Two posts a robot, 6,000 a year, carry the deck plate of a serving robot close to its column. Take the post's axis on the lower plate's top face as datum. The deck plate's underside lies 159 mm higher. The lower plate is 5 mm thick, the deck plate 10 mm, and both have a 6.6 mm hole on the axis for M6 screws, 16 mm long below and 20 mm above. Two 3 mm dowels stand 5.5 mm out of the lower plate, at 4.5 mm left and 4.5 mm forward, and at the same distances right and rearward. A plastic housing's flat back wall, 2.5 mm thick, rests against the post 7.5 mm ahead of the axis and takes an M4 x 10 screw 70 mm up. Jolts press on each post with up to 500 N.

The housing wants a flat face 7.5 mm from the axis, and 15 mm square bar has one on every side. I saw it from 6061-T6 to 159 mm; tapping and reaming follow in a jig. At 500 N on the 165 mm² beside the M4 hole the stress is 3 MPa, so the holes decide the section.

In the foot, an M6 thread and two dowel holes share the square. The dowels stand on a diagonal, which leaves 1.9 mm between thread and dowel hole and 1.5 mm to the sides. Their holes are 7 mm deep for pins that stand out 5.5 mm, so the post seats on its end face. Only the left front one is reamed to 3 mm, which leaves a pin about 0.01 mm; over their 12.7 mm spacing post and plate won't agree that closely, and with two such holes posts would jam on the pins. So the right rear hole is drilled to 3.2 mm: the post can turn by no more than 0.5° either way, and 1.8 mm is left to the thread and 1.4 mm to the sides there.

The screws reach 11 mm in below and 10 mm above, and both M6 threads are 14 mm deep. The M4 hole runs right through, which saves a blind thread. The dowels also keep its face square to the housing.

CAD program (build123d, mm):

```python
"""Inner post."""

import math
from functools import cache
from build123d import *

PITCH = {3: 0.5, 4: 0.7, 5: 0.8, 6: 1}
DOWEL_DEPTH = 7
SHELL_Z = 33
SLOT_Z0 = 136
SLOT_Z1 = 166
SHELL_SCREWS = [(156, 78, 192), (-88, 68, 172)]  # for the rear and front posts, not this one: y, then z of two cross holes
BRIDGE_Z = 76
BRIDGE_T = 5
BRIDGE_TOP = BRIDGE_Z + BRIDGE_T
DECK_Z = 240
POST, POST_THREAD, POST_DOWEL, POST_DOWELS = 15, 14, 3, [(4.5, -4.5), (-4.5, 4.5)]
POST_DOWEL_FREE = 3.2  # hole of the second dowel, which only clocks the post: it takes the scatter of their spacing
DOWN = (0, 0, -1)
FRONT = (0, -1, 0)


def facing(point, way):
    """A place at a point, its z axis along a way."""
    return Plane(point, z_dir=way).location


def outline(points):
    """A face in the XY plane from corners (x, y) or (x, y, radius)."""
    face = Face(Wire.make_polygon([p[:2] for p in points]))
    for x, y, radius in (p for p in points if len(p) > 2):
        face = face.fillet_2d(radius, [min(face.vertices(), key=lambda v: math.hypot(v.X - x, v.Y - y))])
    return face if face.normal_at().Z > 0 else -face


def rod(at, d, start, end, draft=0):
    """A round bar along the z axis of a place, d across at start; with draft it widens toward end."""
    plane = Plane(at).offset(start)
    plane = plane if end > start else plane.reverse()
    length, r = abs(end - start), d / 2
    return Solid.make_cone(r, r + length * math.tan(math.radians(draft)), length, plane) if draft else Solid.make_cylinder(r, length, plane)


def turned(points):
    """A solid of revolution about z from corners (r, z) or (r, z, radius)."""
    return Solid.revolve(Plane.XZ * outline(points), 360, Axis.Z)


def drilled(d, depth):
    """A blind hole from z = 0 down, with the drill's point."""
    return turned([(0, 0), (d / 2, 0), (d / 2, -depth), (0, -depth - 0.3 * d)])


def tapped(at, d, depth):
    """A blind thread into the face at a place, with the tap drill three pitches deeper."""
    core, drill = (d - PITCH[d]) / 2, depth + 3 * PITCH[d]
    return at * turned([(0, 0), (d / 2, 0), (d / 2, -depth), (core, -depth), (core, -drill), (0, -drill - 0.6 * core)])


def dowel_hole(at, d):
    return at * drilled(d, DOWEL_DEPTH)


def post_taps(length, heights=()):
    """Place, thread and depth of each tapped hole of a deck post; no depth means through."""
    return [(Pos(0, 0, length), 6, POST_THREAD), (Rot(180, 0, 0), 6, POST_THREAD)] + [(facing((0, -POST / 2, z), FRONT), 4, None) for z in heights]


POSTS = {  # length, heights of the cross holes
    "rear_post": (DECK_Z - SHELL_Z, [z - SHELL_Z for z in SHELL_SCREWS[0][1:]]),
    "front_post": (DECK_Z - SHELL_Z, [z - SHELL_Z for z in SHELL_SCREWS[1][1:]]),
    "inner_post": (DECK_Z - BRIDGE_TOP, [(SLOT_Z0 + SLOT_Z1) / 2 - BRIDGE_TOP]),
}
POST_DOWEL_HOLES = [facing((x, y, 0), DOWN) for x, y in POST_DOWELS]


def deck_post(length, heights):
    with BuildPart() as part:
        Box(POST, POST, length, align=(Align.CENTER, Align.CENTER, Align.MIN))
        add([tapped(at, d, depth) if depth else rod(at, d, 0, -POST) for at, d, depth in post_taps(length, heights)], mode=Mode.SUBTRACT)
        add([dowel_hole(at, d) for at, d in zip(POST_DOWEL_HOLES, (POST_DOWEL, POST_DOWEL_FREE))], mode=Mode.SUBTRACT)
    return part.part


@cache
def make_inner_post():
    return deck_post(*POSTS["inner_post"])


result = make_inner_post()
```
